One piece has two jobs at the rear of a cable gland: it screws down to squeeze the cable seal, and it receives the conduit. The datum is the rim of the gland's body, where this piece must stop.

- Body: rim 19 mm across; M17 × 1.25 female thread, 10 mm deep; below it a bore of at least 15.2 mm.
- Seal washer: 15 mm across with a 12.5 mm bore. It must be pushed from 10 mm to 15 mm below the rim.
- A bush spigot, 12.1 mm across, stands 1.3 mm above the washer.
- Conduit: male M20 × 1.5, 15 mm long to its shoulder.
- Cable: up to 12 mm.
- Room: 30 mm circle, and 25 mm above the rim when tight.
- Torque 7.5 N m by spanner; thrust 2,900 N.
- Earth path equal to 12 mm² of copper.
- Outdoors, −55 to 130 °C.
- Yearly need: 20,000.

The pressing face lies 15 mm below the stop face, so the metal stop ends the squeeze at the right depth. The lowest 5.5 mm is a plain nose, 15 mm across. It runs 0.1 mm clear a side in the bore and keeps the male thread 0.5 mm short of the female thread's end.

A 15.3 mm neck above the thread lets the hexagon seat on the rim. It is the smallest section between the conduit and the male thread, 65 mm² round the 12.3 mm cable bore. There 7.5 N m gives 18 MPa of shear, and the brass equals about 17 mm² of copper.

The socket is threaded 15.5 mm deep and bored to 17 mm, which gives the tool run-out and lets the conduit reach its shoulder. Its 22.4 mm outside fits within a 24 mm hexagon, with corners turned to 26.4 mm. The head is 19.2 mm tall.

C360 hexagon bar, turned from both ends, gives the flats as drawn. Nickel plating protects the brass and still conducts through the threads.

The model, in build123d:

```python
"""Conduit nut, socket upward. z = 0 is the pressing face; the face that stops on the body's rim is at z = 15."""

from math import radians, tan
from build123d import *

HEX_AF = 24  # spanner size, ISO 272
HEX_CORNER_D = 26.4
HEX_FACE_D = 23.8  # flat underside of the hexagon
EDGE = 0.2
BLEND_R = 1
RELIEF_R = 0.5
FLANK = 30  # a thread's flank, from the end face
CABLE_BORE = 12.3  # passes a 12 mm cable
MOUTH_FLARE, MOUTH_R = 0.3, 0.5  # spare the sheath
PRESS_D = 17
CHAMBER_D = 15.2
NECK_D, NECK_W = 15.3, 2.5
SPIGOT_L = 15
NOSE_D, NOSE_L = CHAMBER_D - 0.2, 5.5  # plain end that follows the seal washer down the body's bore
HEAD_L = 19.2
NUT_HEX_H, NUT_CONE = 6, 30
SOCKET_D = 22.4
CONDUIT_D = 20
CONDUIT_CORE = 18.5
CONDUIT_MOUTH_D = 20.6
CONDUIT_DEPTH, SOCKET_DEPTH = 15.5, 17  # takes a male end 15 long up to its shoulder


def rise(d1, d2, angle=45):
    """Height of a cone between two diameters; the angle counts from the end face."""
    return abs(d1 - d2) / 2 * tan(radians(angle))


NUT_L = SPIGOT_L + HEAD_L
NUT_HEX_Z = SPIGOT_L + rise(HEX_FACE_D, HEX_CORNER_D, NUT_CONE)
NUT_HEX_TOP = NUT_HEX_Z + NUT_HEX_H
FLOOR_Z = NUT_L - SOCKET_DEPTH
BORE_MOUTH = [
    (CABLE_BORE + 2 * MOUTH_FLARE, 0),
    (CABLE_BORE, MOUTH_FLARE, MOUTH_R),
]
NUT_SPIGOT = [
    (NOSE_D - 2 * EDGE, 0),
    (NOSE_D, EDGE),
    (NOSE_D, NOSE_L, RELIEF_R),
    (PRESS_D, NOSE_L + rise(NOSE_D, PRESS_D, FLANK)),
    (PRESS_D, SPIGOT_L - NECK_W - rise(NECK_D, PRESS_D)),
    (NECK_D, SPIGOT_L - NECK_W, RELIEF_R),
    (NECK_D, SPIGOT_L, RELIEF_R),
    (HEX_FACE_D, SPIGOT_L),
    (HEX_CORNER_D, NUT_HEX_Z),
]
NUT_BARREL = [
    (HEX_CORNER_D, NUT_HEX_TOP),
    (SOCKET_D, NUT_HEX_TOP + rise(HEX_CORNER_D, SOCKET_D, NUT_CONE), BLEND_R),
    (SOCKET_D, NUT_L - EDGE),
    (SOCKET_D - 2 * EDGE, NUT_L),
]
NUT_SOCKET = [
    (CABLE_BORE, FLOOR_Z, MOUTH_R),
    (CONDUIT_CORE, FLOOR_Z, RELIEF_R),
    (CONDUIT_CORE, NUT_L - rise(CONDUIT_CORE, CONDUIT_MOUTH_D)),
    (CONDUIT_MOUTH_D, NUT_L),
]


def half_section(contour):
    """The sketch between a contour and the axis."""
    with BuildSketch(Plane.XZ) as section:
        with BuildLine():
            Polyline((0, contour[0][1]), *[(d / 2, z) for d, z, *_ in contour], (0, contour[-1][1]), close=True)
        make_face()
        for d, z, *radius in contour:
            if radius:
                fillet(section.vertices().sort_by_distance((d / 2, z))[0], *radius)
    return section.sketch


outside = half_section(NUT_SPIGOT + NUT_BARREL)
inside = half_section(BORE_MOUTH + NUT_SOCKET)
with BuildPart() as nut:
    with BuildSketch():
        RegularPolygon(HEX_AF / 2, 6, major_radius=False)
    extrude(amount=NUT_L)
    revolve(outside, mode=Mode.INTERSECT)
    revolve(inside, mode=Mode.SUBTRACT)
    with Locations((0, 0, NUT_L)):
        Hole(CONDUIT_D / 2, CONDUIT_DEPTH)  # conduit thread

result = nut.part
```
